Behind a small locked door in a robot's skirt are its main fuses and charging socket. The door needs a surround that carries its hinges and finishes the opening.

From the door's centre, x to the right and y up: the door is steel, 164 x 228 x 1.9 mm, with 3 mm corners, and should lie flush. Two weld-on hinges, 10 mm across and 50 mm long, have their axis at x = -82.5 and their middles at y = ±70. The skirt is a 3 mm plastic wall with a flat about 205 wide and 259 mm high, and a window of 150 x 212 mm. It will be drilled to suit you. The lock's catch sits behind the wall from x = 77 to 93, y = ±22.

Somebody may lean on the open door with 50 N at its free edge. Hands reach through daily. White, 120 a year.

Hinges have to be welded to it and the door must lie flush, so the surround is cut from 1.9 mm DC01 sheet, as thick as the door. It is painted with the hinges on.

The opening is 166 x 230 mm, a gap of 1 mm all round. The outside, 194 x 256 mm, fits the skirt's flat and leaves strips 14 and 13 mm wide.

A lean of 50 N at 164 mm pulls at the upper hinge with about 59 N. Two of the six M3 screws therefore sit beside the hinges, at y = ±58. They are at x = -92, slightly outside the strip's middle, which keeps a 5.7 mm head 1.6 mm clear of the barrel. Two more hold the top and bottom strips at their middles. The last pair, at y = ±104 on the right, is well away from the catch.

Left as cut, the edges would be sharp, and hands reach past them daily. The outline and the opening therefore have a chamfer of 0.3 mm on both faces. The screw holes stay plain, as the screw heads and the skirt cover their edges.

The model, in FreeCAD:

```python
"""Door frame."""

import FreeCAD as App
import Part
from FreeCAD import Vector

LIGHT = 1.9
EDGE_BREAK = 0.3  # chamfer on the cut edges that a hand meets
CLEAR = {3: 3.4, 4: 4.5, 5: 5.5, 6: 6.6, 8: 9}  # clearance holes, ISO 273
DOOR = (164, 228)
DOOR_GAP = 1
DOOR_FRAME = (194, 256)
FRAME_SCREWS = ((-92, -58), (-92, 58), (0, -121.5), (0, 121.5), (90, -104), (90, 104))


def rounded_plate(length, width, radius):
    """A plate centred on the origin, standing on z = 0, with rounded corners."""
    plate = Part.makeBox(length, width, LIGHT, Vector(-length / 2, -width / 2, 0))
    corners = [e for e in plate.Edges if abs(e.CenterOfMass.z - LIGHT / 2) < 0.01]
    return plate.makeFillet(radius, corners)


frame = rounded_plate(*DOOR_FRAME, 4).cut(
    rounded_plate(DOOR[0] + 2 * DOOR_GAP, DOOR[1] + 2 * DOOR_GAP, 3 + DOOR_GAP)
)
rims = [e for e in frame.Edges if abs(e.CenterOfMass.z - LIGHT / 2) > LIGHT / 4]
frame = frame.makeChamfer(EDGE_BREAK, rims)
# after the chamfer, so that the holes stay plain
holes = [Part.makeCylinder(CLEAR[3] / 2, LIGHT + 2, Vector(x, y, -1)) for x, y in FRAME_SCREWS]
frame = frame.cut(holes)

result = frame
Part.show(result)
```
